This frame links a console's screen lid to its slides. Coordinates at home: x from the middle, y behind the front of the console's 2 mm rack ears, z above the underside.

- Slide faces: x ±207.5; M4 at y 501 and 571, z 30.
- Hinge arms, 8 mm inside those faces: M4 at y 388 and 432, z 30. Lid: 2.9 kg, centred at y 185.
- Lock springs on the sides: M3 at y 397, z 26.5 and 33.5.
- Keyboard stops need a wall with its rear at y 369.5, x 166 to 188 each side.
- In that wall: M6 switch at x −60, z 26.5; cables, 32 × 9 mm, at x 70, z 31.
- Video board: M3 at x ±46, y 390 and 446.
- M4 studs: cable arm (95, 467), earth (75, 400).
- Fixed: box from y 536, x ±190, full height; bracket x 83 to 107, y 516 to 536, up to z 43.
- M3 shipping screw from behind: x 197, z 30, to y 600; 100 N.
- Free height: z 21 to 43.8. 2,000 yearly.

The lid hangs far in front of the slides, so each side has to act as a beam. I use 2 mm DC01 steel, bent into a top with two sides 21.9 mm deep. Half the lid, 14.2 N, acts 316 mm from the front slide screw: 4.5 N m, or about 32 MPa in the side alone, at that screw's hole.

Turret punching and bending make it in one piece, then powder coat. Clinch nuts, studs and standoffs take the fixings, so nothing is welded.

The front wall stops at x ±193.5, which lets the hinge arms pass. It holds the lid switch and the cable window, and the keyboard's stops catch behind it.

The top is cut away from y 490 between x ±160, because the arm's bracket rises into its thickness. From y 532 it is cut to x ±192, which clears the box by 2 mm a side.

On the right, a tail turns inward at y 600 to 602 with a tapped M3 hole for the shipping screw. At 100 N its bend sees about 84 MPa.

The part in OpenSCAD (millimetres):

```openscad
// Carrier.

$fn = 96;

SIDES = [1, -1];                                  // right, left
CARRIER_T = 2;
// holes for clinch standoffs, nuts and studs
SEAT_3 = 4.2;
SEAT_4 = 7.1;
NUT_SEAT_3 = 4.2;
NUT_SEAT_4 = 5.4;
STUD_D = 4;
WALL_X = 217;
NECK_Y = 16;
BLOCK = [6, 10, 32];
SLIDE_T = 9.5;
UPRIGHT_Z = 30;
SLIDE_Y = NECK_Y + BLOCK[1];
CARRIER_HOLES = [475, 545];
LID_TOP = 43.4;
AXIS_Y = 355;
NOTCH_X = 193.5;
CARRIER_ARM_YS = [388, 432];
CARRIER_X = WALL_X - SLIDE_T;
CARRIER_Y = AXIS_Y + 12.5;
CARRIER_END = 580;
CARRIER_BOTTOM = 21.5;
GUSSET_X = 160;
TAIL_X = 192;
TAIL_Y = 602;
TRANSIT_X = 197;
SCALER = [100, 64];
SCALER_Y = 418;
LOOM_X = 70;
LOOM_Z = 31;
SWITCH_X = -60;
SWITCH_Z = 26.5;
LEAF_Y = 397;
LEAF_PITCH = 7;
TRAY_END = 490;
ARM_XS = [145, 95];
ARM_YS = [467, 523];
BOX_Y = 536;
CARRIER_WINDOW = [32, 9];
eps = 0.01;

function grid(size, centre) =
    [for (a = SIDES, b = SIDES) [centre[0] + a * size[0] / 2, centre[1] + b * size[1] / 2]];

CARRIER_SCREWS = [for (y = CARRIER_HOLES) [SLIDE_Y + y, UPRIGHT_Z]];
CARRIER_POSTS = [for (y = CARRIER_ARM_YS) [y, UPRIGHT_Z]];
SCALER_POSTS = grid([SCALER[0] - 8, SCALER[1] - 8], [0, SCALER_Y]);
LEAF_SCREWS = [for (s = SIDES) [LEAF_Y, UPRIGHT_Z + s * LEAF_PITCH / 2]];
CARRIER_BOND = [75, 400];
CARRIER_PIVOT = [ARM_XS[1], ARM_YS[0]];

t = CARRIER_T;
x = CARRIER_X;
low = CARRIER_BOTTOM;

module block(xs, ys, zs) {
    translate([xs[0], ys[0], zs[0]])
        cube([xs[1] - xs[0], ys[1] - ys[0], zs[1] - zs[0]]);
}

// A rectangle with its corner at the origin rounded
module rounded(size, r) {
    hull() {
        translate([r, r]) circle(r);
        translate([r, 0]) square([size[0] - r, size[1]]);
        translate([0, r]) square([size[0], size[1] - r]);
    }
}

// Section of a bent sheet: the outer shape less the inner one, both rounded at the bend
module bent(size) {
    difference() {
        rounded(size, 2 * t);
        translate([t, t]) rounded(size, t);
    }
}

module channel() {
    translate([0, CARRIER_END, 0])
        rotate([90, 0, 0])
            linear_extrude(CARRIER_END - CARRIER_Y - 2 * t)
                for (m = [0, 1])
                    mirror([m, 0])
                        translate([x, LID_TOP])
                            rotate(180)
                                bent([x, LID_TOP - low]);
}

module front() {
    rotate([90, 0, 90])
        linear_extrude(2 * NOTCH_X, center = true)
            translate([CARRIER_Y, LID_TOP])
                mirror([0, 1])
                    bent([SCALER_Y - CARRIER_Y, LID_TOP - low]);
}

// tail for the transit screw
module tail() {
    translate([x, TAIL_Y, low])
        linear_extrude(LID_TOP - 2.5 * t - low)
            rotate(180)
                bent([x - TAIL_X, TAIL_Y - CARRIER_END + eps]);
}

module top_holes(points, d) {
    for (p = points)
        translate([p[0], p[1], LID_TOP - 2 * t])
            cylinder(d = d, h = 2 * t + eps);
}

module side_holes(points, d) {
    for (p = points)
        translate([0, p[0], p[1]])
            rotate([0, 90, 0])
                cylinder(d = d, h = 2 * x + 2, center = true);
}

// It runs on the display slides and bears the hinges and the scaler
module carrier() {
    difference() {
        union() {
            channel();
            front();
            tail();
        }

        block([-GUSSET_X, GUSSET_X], [TRAY_END, CARRIER_END + eps], [low - eps, LID_TOP + eps]);
        block([-TAIL_X, TAIL_X], [BOX_Y - 4, CARRIER_END + eps], [low - eps, LID_TOP + eps]);

        // Tail
        translate([TRANSIT_X, TAIL_Y - 2 * t, UPRIGHT_Z])
            rotate([-90, 0, 0])
                cylinder(d = 3, h = 3 * t);                       // tapped M3

        // Top
        top_holes(SCALER_POSTS, SEAT_3);
        top_holes([CARRIER_PIVOT, CARRIER_BOND], STUD_D);

        // Front wall
        translate([LOOM_X - CARRIER_WINDOW[0] / 2, CARRIER_Y - eps, LOOM_Z - CARRIER_WINDOW[1] / 2])
            cube([CARRIER_WINDOW[0], 2 * t, CARRIER_WINDOW[1]]);
        translate([SWITCH_X, CARRIER_Y - eps, SWITCH_Z])
            rotate([-90, 0, 0])
                cylinder(d = 6.2, h = 2 * t);

        // Both side walls
        side_holes(CARRIER_POSTS, SEAT_4);
        side_holes(CARRIER_SCREWS, NUT_SEAT_4);
        side_holes(LEAF_SCREWS, NUT_SEAT_3);
    }
}

carrier();
```
